Needed: the hub in which a lifting head swings sideways about a 35 mm pin.

- The pin is held by two arms with inner faces 210 mm apart. The hub and its bushes fill that space with 0.3 mm of play at each end.
- Two bronze bushes, 42 mm outside and 40 mm long, with 2 mm flanges, press into the ends and must line up.
- Measured from mid-length, the hub is welded into a 25 mm plate from +45 to +70 mm and a 20 mm plate from -90 to -70 mm. Both have 60.4 mm holes.
- Worst load: 55 kN across the bush at the plus end.
- Grease must reach both bushes from one M6 nipple.
- Site use, in dust and rain. Make 100 a year.

The bushes and the plates' holes suggest a thick tube, 60 mm outside and 42 mm inside, in weldable S355. Its 9 mm wall also backs the pressed bushes.

The length follows from the arms: 210 less two flanges and two gaps of 0.3 mm gives 205.4 mm. The tube is faced to that length in the lathe. One bore runs right through, reamed after welding, so heat cannot leave the two bush seats out of line. Chamfers of 0.5 mm lead the bushes in.

The 55 kN acts about 13 mm beyond the 25 mm plate. That bends the tube with 0.7 kN·m, or 43 MPa.

A single tapped M6 hole at mid-length takes the nipple. Between the bushes 125 mm of bore stays free, and this space holds the grease and feeds both sides.

The model, in CadQuery:

```python
"""Swing tube."""

import cadquery as cq

SWING_FORK = 105
END_PLAY = 0.3
BUSH_FLANGE = 2
TUBE_D = 60
BUSH = {25: (32, 25), 35: (42, 40)}  # by pin: outside and length

pin = 35
d = TUBE_D
room = 2 * SWING_FORK

half, r = room / 2 - BUSH_FLANGE - END_PLAY, BUSH[pin][0] / 2

tube = (
    cq.Workplane("XZ")
    .polyline([
        (r, half - 0.5), (r + 0.5, half), (d / 2, half),
        (d / 2, -half), (r + 0.5, -half), (r, -half + 0.5),
    ])
    .close()
    .revolve(360, (0, 0), (0, 1))
)

result = tube.cut(cq.Workplane("YZ").circle(6 / 2).extrude(d))
```
